The middle of three plates in a drone's frame closes the arm clamps and carries a 520 g battery through 3 g landings. From the point midway between the four rotors, x to port, y aft, clamps lie at (±36.6, ±103.1) and (±17.4, ±97.6), with M3 screws at 12.5 mm pitch across arms swept 16 degrees; the inner clamps' outer screws, heads 5.7 mm, are already tight. M3 screws also join posts (±36, -10), (±29, 70), tray (±18, -8), (±18, 68) and tail camera (±22, 130), (±22, 171); 2.9 mm tapping screws join a bracket at (34, -78), (34, -22). Through it rise a 38 mm autopilot cube at (0, -38), with a socket at (-12, -61), a 10 × 20.5 mm power socket at (-34.5, -51), a switch socket at (-34.5, -30), and a sensor bracket 36 mm long at y = -56, outside x = 27. A 10 × 4 mm plug passes at (0, -107); shell lugs descend outside x = ±37 at y = 0 to 8 and 74 to 82. Twenty a year.

So much passes through this plate that its outline is mostly clearance. It is 2 mm FR4, drilled and routed as a bare board, since extra windows then cost only cutter time.

The front is 90 mm wide. From y = -4 to 85 it narrows to 70 mm, which lets the shell's lugs pass with 2 mm to spare. A tongue 56 mm wide runs back to y = 176 for the camera.

The autopilot's window is 40 × 51 mm, long enough to reach its forward socket. A 12 × 37 mm window lets the plate lift off over both power sockets, and a 12 × 5.5 mm slot passes the plug. Eight holes of 6.2 mm clear the heads of the tightened screws; the other thirty are 3.4 mm.

The weak place is beside the autopilot. Where the port bay and both windows overlap, only about 20 mm of plate is left in three webs.

CAD program (build123d, mm):

```python
"""Middle plate. Closes the root clamps, carries the battery and reaches back into the tail."""

from build123d import *

ROTOR_X, ROTOR_Y, SWEEP = 200, 150, 16
ROOT_CLAMPS = (-170, -190)
CLAMP_T = 6
CLAMP_HALF = 15.5
CLAMP_PITCH = 12.5
M3_CLEAR = 3.4
HEAD_CLEAR = 6.2
PLATE_T, PLATE_CORNER = 2, 3
STANDOFFS = [(side * x, y) for x, y in ((36, -10), (29, 70)) for side in (1, -1)]
PLATE_HALF, WAIST_HALF, WAIST_Y = 45, 35, (-4, 85)
TAIL_HALF, TAIL_END = 28, 176
CUBE_WINDOW = (-20, 20, -69, -18)
POWER_WINDOW = (12, 37)
FAN_SLOT = (12, 5.5)
FAN_SLOT_AT = (0, -107)
TRAY_SCREWS = [(x, y) for y in (-8, 68) for x in (18, -18)]
POWER_AT = (-34.5, -40)
EC5 = (10, 20.5, 20)
EC5_Y = -51
LIDAR = (20, 28, 30)
LIDAR_AT = (37, -56, -12)
MOUNT_WALL = 4
MOUNT_PLAY = 0.3
MOUNT_SCREWS = [(34, -78), (34, -22)]
CAMERA_Y = 150.5
CAMERA_BOLTS = [(x, y) for y in (-20.5, 20.5) for x in (22, -22)]
ARMS = [Pos(sx * ROTOR_X, sy * ROTOR_Y) * Rot(0, 0, 90 - sx * (90 - sy * SWEEP)) for sx, sy in ((1, -1), (1, 1), (-1, 1), (-1, -1))]
ROOT_SCREWS = [tuple((arm * Pos(s, t)).position)[:2] for arm in ARMS for s in ROOT_CLAMPS for t in (-CLAMP_PITCH, 0, CLAMP_PITCH)]
SETTING_SCREWS = [at for k, at in enumerate(ROOT_SCREWS) if k % 6 in (3, 5)]
THROUGH_SCREWS = [at for k, at in enumerate(ROOT_SCREWS) if k % 6 in (0, 2)]
CENTRE_SCREWS = ROOT_SCREWS[1::3]
CAMERA_SCREWS = [(x, CAMERA_Y + y) for x, y in CAMERA_BOLTS]


def on_arm(s, t):
    """x and y of a point that lies s along the rear left arm and t aft of it."""
    return tuple((ARMS[1] * Pos(s, t)).position)[:2]


def both_sides(half):
    """A closed outline from its port half, given front to rear."""
    return [*half, *((-x, y) for x, y in reversed(half))]


def root_edge(way):
    """The corners of a centre plate round the port root clamps, from the middle outward; way is 1 at the rear and -1 in front."""
    over, wide = CLAMP_T / 2 + 0.8, CLAMP_HALF + 1
    return [(x, way * y) for x, y in (on_arm(ROOT_CLAMPS[1] - over, wide + 1.5), on_arm(ROOT_CLAMPS[0] + over, wide), on_arm(ROOT_CLAMPS[0] + over, -wide))]


def lidar_notch(width, inner):
    """A bay in a plate's port edge for the rangefinder."""
    with BuildSketch() as bay:
        with Locations((inner, LIDAR_AT[1])):
            RectangleRounded(PLATE_HALF, width, 1.6, align=(Align.MIN, Align.CENTER))
    return bay.sketch


x0, x1, y0, y1 = CUBE_WINDOW
with BuildPart() as plate:
    with BuildSketch() as outline:
        rear = root_edge(1)
        Polygon(*both_sides([*root_edge(-1), (PLATE_HALF, -WAIST_Y[1] + 5), (PLATE_HALF, WAIST_Y[0]), (WAIST_HALF, WAIST_Y[0]), (WAIST_HALF, WAIST_Y[1]), (rear[2][0] + 1, WAIST_Y[1]),
                             rear[1], (TAIL_HALF, rear[1][1] + 8), (TAIL_HALF, TAIL_END)]), align=None)
        fillet(outline.vertices(), PLATE_CORNER)
        add(lidar_notch(LIDAR[1] + 2 * MOUNT_WALL + 1.2, LIDAR_AT[0] - LIDAR[0] / 2 - MOUNT_PLAY), mode=Mode.SUBTRACT)
        with Locations(((x0 + x1) / 2, (y0 + y1) / 2)):
            RectangleRounded(x1 - x0, y1 - y0, 1.6, mode=Mode.SUBTRACT)
        with Locations((POWER_AT[0], EC5_Y - EC5[1] / 2 - 1)):  # the plate comes off over the power module's sockets
            RectangleRounded(*POWER_WINDOW, 1.6, align=(Align.CENTER, Align.MIN), mode=Mode.SUBTRACT)
        with Locations(FAN_SLOT_AT):  # passes the fan cable's plug
            SlotOverall(*FAN_SLOT, mode=Mode.SUBTRACT)
    extrude(amount=PLATE_T)
    with Locations(*THROUGH_SCREWS, *CENTRE_SCREWS, *STANDOFFS, *TRAY_SCREWS, *MOUNT_SCREWS, *CAMERA_SCREWS):
        Hole(M3_CLEAR / 2)
    with Locations(*SETTING_SCREWS):
        Hole(HEAD_CLEAR / 2)

result = plate.part
```
